A folded sail is wound on a free-turning spool. The spool's core joins two sheet flanges and holds the bearings on which it turns.

- Flanges: 1.5 mm thick, 72 mm apart inside, each with a 34.2 mm centre hole. Screws elsewhere draw them together; the core must keep them parallel and centred.
- Bearings: one plastic bushing pressed in from each end, 30.08 mm outside and 10 mm long, with a 38 mm collar that must rest on the flange's outer face.
- The bushings run on a 25.6 mm post, with 0.32 mm of play once they are pressed in, and must be in line.
- Spool and sail weigh about 0.9 kg; launch brings 20 g, or 180 N.
- The film is 2.5 µm thick and may touch the core.
- One a year; vacuum, down to -80 °C.

Alignment comes first. Bores from separate set-ups, perhaps 0.1 mm out of line, would not bind with 0.32 mm of play, but they would set the spool slightly askew on its post. The tube is therefore bored 30 mm straight through in one chucking, and both bushings share that bore.

Outside it is 38 mm, which gives a 4 mm wall. At each end it steps down to a 34 mm spigot that centres the flange with 0.1 mm of clearance a side, and the 2 mm shoulder keeps the flanges 72 mm apart. The spigot is 1.4 mm long, 0.1 less than the flange is thick, so the bushing's collar rests on the flange and not on the tube. A 0.3 mm chamfer helps the flange on.

The load is slight: even 180 N at mid-length gives 180 × 72/4 = 3,240 N·mm on a section of 3,300 mm³, about 1 MPa. 6061 is ample. Turning also leaves a smooth round surface with no edge between the flanges to catch the film.

The part in FreeCAD (millimetres):

```python
"""Spool tube."""

import FreeCAD as App
import Part
from FreeCAD import Vector

REEL_H = 75
REEL_T = 1.5
TUBE_D, TUBE_SPIGOT, TUBE_BORE = 38, 34, 30


def turned(profile):
    """A body of revolution about z from (radius, z) corners."""
    points = [Vector(r, 0, z) for r, z in profile]
    half = Part.Face(Part.makePolygon(points + points[:1]))
    return half.revolve(Vector(0, 0, 0), Vector(0, 0, 1), 360)


REEL_GAP = REEL_H - 2 * REEL_T
TUBE_PROFILE = [(TUBE_BORE / 2, 0.1 - REEL_T), (TUBE_SPIGOT / 2 - 0.3, 0.1 - REEL_T), (TUBE_SPIGOT / 2, 0.4 - REEL_T), (TUBE_SPIGOT / 2, 0), (TUBE_D / 2, 0)]
TUBE_PROFILE += [(r, REEL_GAP - z) for r, z in TUBE_PROFILE[::-1]]

tube = turned(TUBE_PROFILE)

result = tube
Part.show(result)
```
